- Hangs a drone's camera pod, about 35 g, from four rubber dampers.
- Datum: the pod's centre in plan; x across, y fore and aft.
- Dampers above: at x ±15.5, y ±8. Each has a 4 mm neck with a groove for a 1 mm edge, and its button is pulled through.
- Pod's two sides below: flat lugs with 2 mm screws from above at x ±22.2, y ±5.
- The pod's leads climb between each pair of screws, at x ±22.9, within y ±2.
- Free space: x ±28, y −17 to 16, less its two front corners (at −y), which the hull rounds off to a 10 mm radius.
- Loads: the pod's weight, shaking in flight, and a rise of 2.2 mm in a hard landing.
- Dry air, 0 to 40 °C; 20,000 a year.

All the neighbours meet this piece in one plane, so a flat blank does the job. The dampers' grooves set its thickness at 1 mm. I stamp it from 5052-H32 strip, with outline and holes in one stroke, so the hole pattern is the same on every piece. Tumbling takes off the burr that would cut the rubber.

- Four 4 mm holes fit the dampers' necks, and four 2.3 mm holes pass the screws.
- The plate is 41 mm wide at its front and rear edges and widens to 50.4 mm at the screws, with 1.85 mm of metal outside each hole.
- A notch 4 mm wide between the ears of each side lets the leads up without a detour.
- An 18 mm hole in the middle takes out 0.7 g.
- The weight is only 0.035 × 9.81 = 0.34 N. A hard landing loads the plate more, as the screws push up 6.7 mm outside the dampers. The 8 mm of metal beside the middle hole yields (193 MPa) at 2 × 193 × (8 × 1² / 6) / 6.7 = 77 N in all, or 19 N a damper. A hollow silicone ball squeezed by 2.2 mm pushes back with a few newtons, so no flanges or beads are needed.

The model, in CadQuery:

```python
"""Damper plate."""

import cadquery as cq

CORNERS = [(-1, -1), (1, -1), (1, 1), (-1, 1)]  # front right, front left, rear left, rear right
CLEAR = 2.3
LUG_X, LUG_Z = 5, 22.2
DAMPER_X = 15.5
DAMPER_Y = 8
DAMPER_NECK = 4
SHEET = 1

DAMPERS = [(sx * DAMPER_X, sy * DAMPER_Y) for sx, sy in CORNERS]
LUG_SCREWS = [(sx * LUG_Z, sy * LUG_X) for sx, sy in CORNERS]


def stamped(half):
    return half + [(-x, y, r) for x, y, r in half[::-1]]


PLATE_EDGE = stamped([(20.5, -13, 3), (25.2, -7.5, 2), (25.2, -2, 0.8), (20.4, -2, 1), (20.4, 2, 1), (25.2, 2, 0.8), (25.2, 7.5, 2), (20.5, 13, 3)])

plate = cq.Workplane("XY").polyline([(x, y) for x, y, _ in PLATE_EDGE]).close().extrude(SHEET)
for x, y, r in PLATE_EDGE:
    plate = plate.edges(cq.selectors.NearestToPointSelector((x, y, SHEET / 2))).fillet(r)

plate = (
    plate.faces(">Z")
    .workplane(origin=(0, 0, SHEET))
    .pushPoints(DAMPERS)
    .hole(DAMPER_NECK)
    .pushPoints(LUG_SCREWS)
    .hole(CLEAR)
    .pushPoints([(0, 0)])
    .hole(18)
)

result = plate
```
